Clamps the upper front edge of a laminated core and carries the front of a top plate.

- Datum: the plate's underside at the core's front face, on the centreline.
- Core: its top is 3 mm below the datum. The yoke is 28 mm high, with the coil's window under it.
- Bolts: two M6 in 7.6 mm sleeves, at x = ±72, 17 mm down.
- Plate: 168 mm wide, reaching 22 mm forward with 6 mm corner bevels. M4 screws from above at x = ±78, 11 mm forward.
- A terminal block hangs through the plate between x = ±63, from 5 mm forward, and reaches 10 mm below the plate's underside.
- Load: up to 90 N down near one end, 13 mm forward.
- Indoor cabinet; 2,000 a year.

The clamp is an angle of 2 mm DC01 steel, laser cut and bent, then drilled, tapped and zinc plated. At 2,000 a year that avoids a press tool.

The leg is 30 mm high. It covers the yoke but for its last 1 mm above the window. Two 8 mm holes pass the sleeved bolts, 9 mm clear of the bend.

A full-length flange would run into the terminal block. Only a 12 mm lug is bent out at each end, with M4 threads for the plate screws. Between the lugs the leg's own edge is level with them and supports the plate. Relief slots 2 mm wide and 5 mm deep part the lugs from that edge, so they bend cleanly.

If one lug takes the whole 90 N, 11 mm out from the leg, it sees 990 N·mm on a 12 × 2 mm section. That is 124 MPa, under the 140 MPa minimum yield.

The model, in build123d:

```python
"""Front clamp. A tapped lug is bent out at each end; between the lugs the top plate lies on the clamp's edge.

Drawn upside down: the origin is the brief's datum, but z points down from the plate's underside and -y points forward.
"""

from build123d import *

CORE_W, CORE_LIFT = 168, 3
STACK = 72
LIMB = CORE_W / 6
WINDOW_H = CORE_W / 2
CORE_H = WINDOW_H + 2 * LIMB
CORE_Z = CORE_LIFT + CORE_H / 2
BOLT_X = 72
BOLT_Z = (CORE_H - LIMB) / 2
CORE_HOLE = 8
SHEET, BEND_R = 2, 2
CLAMP_H, CLAMP_TOP, LUG_W = 30, 146, 12
RELIEF_W = 2
RELIEF_H = 5
CLAMP_BOLT = CLAMP_TOP - CORE_Z - BOLT_Z
PLATE_D = 116
PLATE_CHAMFER = 6
CLAMP_REACH = (PLATE_D - STACK) / 2
CORNER_X = 78
CORNER_Y = 47
M4 = 4
ON_FLOOR = (Align.CENTER, Align.CENTER, Align.MIN)


def corner(sketch, x, y):
    return sketch.vertices().sort_by_distance((x, y, 0))[0]


def angle(leg, flange, width, t, radius):
    """Sheet bent square: heel on the x axis, leg up, flange toward -y."""
    with BuildPart() as bent:
        with BuildSketch(Plane.YZ) as section:
            Polygon((0, 0), (0, leg), (-t, leg), (-t, t), (-flange, t), (-flange, 0), align=None)
            fillet(corner(section, -t, t), radius)
            fillet(corner(section, 0, 0), radius + t)
        extrude(amount=width / 2, both=True)
    return bent.part


def core_angle(leg, flange, bevel, bolt, holes):
    with BuildPart() as bracket:
        add(angle(leg, flange, CORE_W, SHEET, BEND_R))
        chamfer(bracket.edges().filter_by(Axis.Z).group_by(Axis.Y)[0], bevel)
        with BuildSketch(Plane.XZ):
            with Locations((0, bolt)), GridLocations(2 * BOLT_X / (holes - 1), 0, holes, 1):
                Circle(CORE_HOLE / 2)
        extrude(amount=SHEET, mode=Mode.SUBTRACT)
    return bracket.part


between = CORE_W - 2 * LUG_W
with BuildPart() as clamp:
    add(core_angle(CLAMP_H, CLAMP_REACH, PLATE_CHAMFER, CLAMP_BOLT, 2))
    Box(between, PLATE_D, RELIEF_H, align=ON_FLOOR, mode=Mode.SUBTRACT)
    with Locations((0, -SHEET / 2)):
        Box(between - 2 * RELIEF_W, SHEET, RELIEF_H, align=ON_FLOOR)
    with Locations((0, STACK / 2 - CORNER_Y)), GridLocations(2 * CORNER_X, 0, 2, 1):
        Hole(M4 / 2)

result = clamp.part
```
